On our dumper's lift, a 9.53 mm steel plate on each side holds up a plastic slide block, on which the upper frame's channel rests and slides. The block is 24 mm thick, lies flat on the plate's outer face and has two 10 mm through holes. In line with each, the plate has a 9.83 mm through hole. I need the part that carries the load from plate to block, one in each hole. The worst load is 1 kN on each, across its axis. The channel's web passes 24.7 mm from the plate's outer face, and nothing may rub on it. The block must slip off for replacement.

A fifth piece on each machine stops the clutch arm. It stands on the chassis side's inner face; the arm swings between 2.7 and 15.4 mm from that face and rests on it with less than 100 N. There is 40 mm of room there. That makes 2,000 a year.

A plain round bar does both jobs: 9.525 mm S355, sawn to 32 mm, welded in and powder coated with its neighbour. In the 10 mm hole it has 0.48 mm of play before paint, so the block slips on and off.

The length comes from the slide block. 9.53 mm sits in the plate and 22.5 mm in the block, so the end stays 1.5 mm inside the block's face and cannot touch the channel.

The load acts about 12 mm from the plate. Bending there is 1,000 N × 12 mm / 85 mm³ = 141 MPa, against a yield of 355. As the clutch stop, the same piece reaches well past the arm's far face at 15.4 mm. One length for all five means one saw setting.

The part in CadQuery (millimetres):

```python
"""Stud."""

import cadquery as cq

STUD_D = 9.525
STUD_L = 32

result = cq.Workplane("XY").circle(STUD_D / 2).extrude(STUD_L)
```
